On the back film of a 1500 V solar module, this open-topped enclosure holds a bypass diode and the joint to an outgoing lead; x runs toward the lead from the centre of an 8 x 11 mm slit, and the film lies at z = -1 mm. Copper tails of 0.4 x 8 mm rise at x = ±3.2, and two 0.8 mm terminals lie at z = 3.5 from x = -34.3 to 15.5 and y = ±9.4, with edges up to z = 14.5 and 2.3 mm holes at x = 12, -13.2 and -31.8, y = ±4.75. The 6 mm lead, already welded to a terminal, leaves at z = 5.3 in a rubber sleeve (8.4 mm outside, 5.8 mm bore, x = 19 to 30) under a separate clamp (welded on at that height, with tongues at x = 24 to 32 and y = ±5.7 to ±6.9 that reach down to z = 3.8) and may be pulled with 80 N; the inside is filled with liquid silicone and covered, the plastic may reach 128 °C, 27 mm of height is free, and 1,000,000 are needed yearly.

Heat and voltage call for a flame-retardant plastic that is still stiff at 128 °C. Polycarbonate V0 softens at about 145 °C and is injection moulded.

The lead arrives welded on, so it can't be threaded through a hole. The end wall has a 10 mm notch, open upward, and a nose carries half of the cable's seat. The 8 mm seat squeezes the sleeve's wall from 1.3 to 1.0 mm round the cable. Two half ribs at 5.2 mm diameter bite the jacket against the pull.

Seats hold the terminals 2 mm above the floor, so silicone flows beneath. Six 2 mm posts pass through the holes and are headed to 3.4 mm. Under the floor, a 1 mm rim sets the depth of the adhesive, and a 15 x 13 mm dam round the slit keeps it off the tails, which pass 2 x 10 mm slots.

Walls are 1.7 mm at the floor and 1.1 mm at the top, from 1° of draft on both faces. Two outside catches hold the cover; they need slides in the mould.

CAD program (build123d, mm):

```python
"""Lead box."""

from math import radians, tan
from build123d import *

RIBBON_T = 0.4
TAIL_GAP = 6
BOX_L, BOX_R, BOX_X = 58, 3, -8
BOX_W = 23
NOSE_END, NOSE_R = 36, 5
BOX_H, BOX_WALL, WALL, FLOOR_R, DRAFT, CORE_DRAFT = 17.5, 1.7, 1.5, 0.5, 1, 0.55
PLAY = 0.1
BOND_T, DAM_L, DAM_W = 1, 15, 13
CATCH_Z = 13
CATCH_L = 8
CATCH_H = 2
CATCH_OUT = 0.75
TAIL_SLOT_W = 2
TAIL_SLOT_L = 10
POCKET_X, POCKET_L, RIB_W, CLAMP_RIB_XS, CLAMP_BITE, ENTRY_W = 28, 10, 1, (31, 33.5), 0.4, 10
GROMMET_D = 8
GROMMET_X = 19
GROMMET_L = 11
TERMINAL_T = 0.8
TERMINAL_Z = 3.5
POST_XS = (12, -13.2, -31.8)
POST_Y = 4.75
POST_D = 2
HEAD_D = 3.4
HEAD_H = 0.9
BOX_END = BOX_X + BOX_L / 2
TERMINAL_TOP = TERMINAL_Z + TERMINAL_T
TAIL_X = (TAIL_GAP + RIBBON_T) / 2
POSTS = [(x, y) for x in POST_XS for y in (-POST_Y, POST_Y)]
CABLE_D = 6
CORE_D = 2.6
CORE_FLAT = 0.3
JACKET_X = 16
CABLE_Z = TERMINAL_TOP + CORE_D / 2 - CORE_FLAT
ON_FLOOR = (Align.CENTER, Align.CENTER, Align.MIN)


def drafted(height, angle=DRAFT):
    return height * tan(radians(angle))


def box_outline(z, grow=0):
    """The box's outline at a height, grown all round."""
    grow -= drafted(z)
    with BuildSketch(Plane.XY.offset(z)) as outline, Locations((BOX_X, 0)):
        RectangleRounded(BOX_L + 2 * grow, BOX_W + 2 * grow, BOX_R + grow)
    return outline.sketch


def footprint(inset=0):
    with BuildSketch() as outline:
        add(box_outline(0, -inset))
        RectangleRounded(NOSE_END - inset, BOX_W - 2 * inset, NOSE_R - inset, align=(Align.MIN, Align.CENTER))
    return outline.sketch


def box(staked):
    with BuildPart() as body:
        extrude(box_outline(0), BOX_H, taper=DRAFT)
        with BuildSketch():  # nose, with a saddle for the lead
            RectangleRounded(NOSE_END, BOX_W, NOSE_R, align=(Align.MIN, Align.CENTER))
        extrude(amount=CABLE_Z, taper=DRAFT)
        extrude(box_outline(WALL, -BOX_WALL), BOX_H, taper=-DRAFT, mode=Mode.SUBTRACT)
        fillet(body.edges().filter_by_position(Axis.Z, WALL - PLAY, WALL + PLAY), FLOOR_R)
        with BuildSketch(Plane.XY.offset(CABLE_Z)), Locations((POCKET_X, 0)), GridLocations(0, (BOX_W + GROMMET_D) / 2, 1, 2):
            RectangleRounded(POCKET_L, (BOX_W - GROMMET_D) / 2 - 2 * WALL, 1)
        extrude(amount=WALL - CABLE_Z, taper=DRAFT, mode=Mode.SUBTRACT)
        with BuildSketch():  # a rim round the adhesive's channel, and a dam that keeps it off the tails
            add(footprint())
            add(footprint(WALL), mode=Mode.SUBTRACT)
            Rectangle(DAM_L, DAM_W)
        extrude(amount=-BOND_T)
        with GridLocations(2 * TAIL_X, 0, 2, 1):
            Box(TAIL_SLOT_W, TAIL_SLOT_L, 2 * WALL, mode=Mode.SUBTRACT)
        with BuildSketch(Plane.YZ.offset(BOX_X)):  # catches for the lid
            y = BOX_W / 2 - drafted(CATCH_Z + CATCH_H)
            Polygon((y, CATCH_Z), (y + CATCH_OUT, CATCH_Z), (y + CATCH_OUT, CATCH_Z + 0.5), (y - PLAY, CATCH_Z + CATCH_H), align=None)
            mirror(about=Plane.YZ)
        extrude(amount=CATCH_L / 2, both=True)
        head = HEAD_D if staked else POST_D
        for z, diameter, height in ((WALL, HEAD_D, TERMINAL_Z - WALL), (TERMINAL_Z, POST_D, TERMINAL_T),
                                    (TERMINAL_TOP, head, HEAD_H * (HEAD_D / head) ** 2)):  # seats, posts and their heads
            with Locations(*POSTS), Locations((0, 0, z)):
                Cone(diameter / 2, diameter / 2 - drafted(height, CORE_DRAFT), height, align=ON_FLOOR)
    return body.part


def cable_way():
    """Between box and clamp: the grommet's seat, then two ribs that bite the jacket all round."""
    seat_end, bitten = GROMMET_X + GROMMET_L, CABLE_D - 2 * CLAMP_BITE
    ribs = [point for x in CLAMP_RIB_XS for point in ((CABLE_D, x), (bitten, x), (bitten, x + RIB_W), (CABLE_D, x + RIB_W))]
    return Location((0, 0, CABLE_Z), (0, 90, 0)) * turned(
        (0, JACKET_X), (GROMMET_D, JACKET_X), (GROMMET_D, seat_end), (CABLE_D, seat_end), *ribs, (CABLE_D, NOSE_END), (0, NOSE_END))


def entry_notch():
    """Through the end wall, open upward: the lead comes in already welded to its terminal."""
    with BuildPart() as notch:
        with BuildSketch(Plane.XY.offset(CABLE_Z)), Locations((BOX_END, 0)):
            Rectangle(3 * BOX_WALL, ENTRY_W)
        extrude(amount=BOX_H - CABLE_Z, taper=-DRAFT)
    return notch.part


def turned(*profile):
    """A body of revolution about z, from (diameter, z)."""
    with BuildPart() as body:
        with BuildSketch(Plane.XZ):
            Polygon(*[(diameter / 2, z) for diameter, z in profile], align=None)
        revolve(axis=Axis.Z)
    return body.part


staked = True  # as assembled, posts headed over the terminals; False gives the moulded box, with straight posts up to z = 6.9

with BuildPart() as body:
    add(box(staked))
    add([cable_way(), entry_notch()], mode=Mode.SUBTRACT)

result = body.part
```
